Needed 1,500 times a year, this is the turning inner race of a small robot joint's output bearing: 44 rollers, 2 mm thick and crossed at 45°, run round it on a 28.4 mm circle at up to 59 rpm of output speed, the worst pressed with 28 N. With z forward from their plane, the output flange sits on it at z = 4.7 mm, with a 21.595 mm pilot 1.2 mm long and six M1.6 screws on a 24.8 mm circle that enter 1.9 mm; a 28 mm lip seal, pushed on from the front, runs between z = 2.2 and 4.2, and the part turns in a fixed race of 28.8 mm bore. A fixed collar ends behind it at z = -2.3, and a greased gear sleeve, 20.4 mm at its widest, passes through the middle.

Rollers and seal both want a hard surface, while the six threads must be cut soft. So the ring is 100Cr6, turned, tapped, induction hardened, then ground on raceway, seal land, bore and face in one holding, which keeps the flange true to the rollers. The land is ground by plunging, without feed along the axis, as spiral marks would pump grease past the lip.

The bore is 21.6 mm. It takes the pilot with 0.005 mm of play and clears the sleeve by 0.6 mm all round.

The raceway is a 90° vee with a relief groove at its bottom, where the grinding wheel's edge runs out. The land beside it is 28 mm for the seal, and leaves 0.4 mm to the fixed race.

The M1.6 threads are 2.5 mm deep for 1.9 mm of screw, and keep 0.8 mm of wall on both sides below the lead-ins. A ramp over the last 0.5 mm, down to 27.5 mm, opens the seal's lip as it goes on. The rear face stops at z = -2, 0.3 mm short of the collar.

The part in CadQuery (millimetres):

```python
"""Output ring. Inner race of the crossed roller bearing. The lip seal goes on over its front ramp, and the circular spline is screwed to its face."""

import math
import cadquery as cq

EDGE = 0.2
TAP_DRILL = {1.6: 1.25, 2: 1.6, 2.5: 2.05}
RUN_OUT, POINT = 0.7, 140  # drilled length under a thread or reamed seat; drill point
RACE_D = 28.4
ROLLER_D = 2
RACE_GAP = 0.4
RELIEF_W = 0.8
RELIEF_H = 0.1
RACE_V = ROLLER_D / math.sqrt(2)  # from the pitch circle to the bottom of each vee
LAND_D = RACE_D - RACE_GAP
OUTPUT_REAR = -2
OUTPUT_FRONT = 4.7
OUTPUT_BORE = 21.6
SEAL_RAMP = 0.5
SPLINE_SCREW_PCD = 24.8
SPLINE_SCREW_ANGLES = range(15, 360, 60)
SPLINE_THREAD_L = 2.5


def polar(radius, angle):
    return radius * math.cos(math.radians(angle)), radius * math.sin(math.radians(angle))


def round_piece(*corners):
    """A round piece about Z, from the corners of its half section as (diameter, z)."""
    return cq.Workplane("XZ").polyline([(d / 2, z) for d, z in corners]).close().revolve(360, (0, 0), (0, 1))


def blind_hole(d, depth, drill):
    """A tapped or reamed hole down from z = 0, with the drill's run-out and point under it."""
    end = depth + RUN_OUT
    tip = end + drill / 2 / math.tan(math.radians(POINT / 2))
    return round_piece((0, 1), (d, 1), (d, -depth), (drill, -depth), (drill, -end), (0, -tip))


def tapped(d, depth):
    return blind_hole(d, depth, TAP_DRILL[d])


def vee(land_d, way, stock=0):
    """Corners of a 90 degree raceway with its grinding relief, from below; way is 1 in a bore, -1 on a shaft."""
    depth = RACE_V - stock * math.sqrt(2)
    mouth = depth - way * (land_d - RACE_D) / 2
    root, floor = RACE_D + 2 * way * (depth - RELIEF_W / 2), RACE_D + 2 * way * (RACE_V + RELIEF_H)
    lower = [(land_d, -mouth), (root, -RELIEF_W / 2), (floor, -RELIEF_W / 2)]
    return lower + [(d, -z) for d, z in reversed(lower)]


ring = (
    round_piece(
        (OUTPUT_BORE, OUTPUT_REAR), (LAND_D, OUTPUT_REAR), *vee(LAND_D, -1), (LAND_D, OUTPUT_FRONT - SEAL_RAMP),
        (LAND_D - SEAL_RAMP, OUTPUT_FRONT), (OUTPUT_BORE, OUTPUT_FRONT))
    .faces("<Z").edges().chamfer(EDGE)
    .faces(">Z").edges(cq.selectors.RadiusNthSelector(0)).chamfer(EDGE)
)

screw_hole = tapped(1.6, SPLINE_THREAD_L)
for angle in SPLINE_SCREW_ANGLES:
    ring = ring.cut(screw_hole.translate((*polar(SPLINE_SCREW_PCD / 2, angle), OUTPUT_FRONT)))

result = ring
```
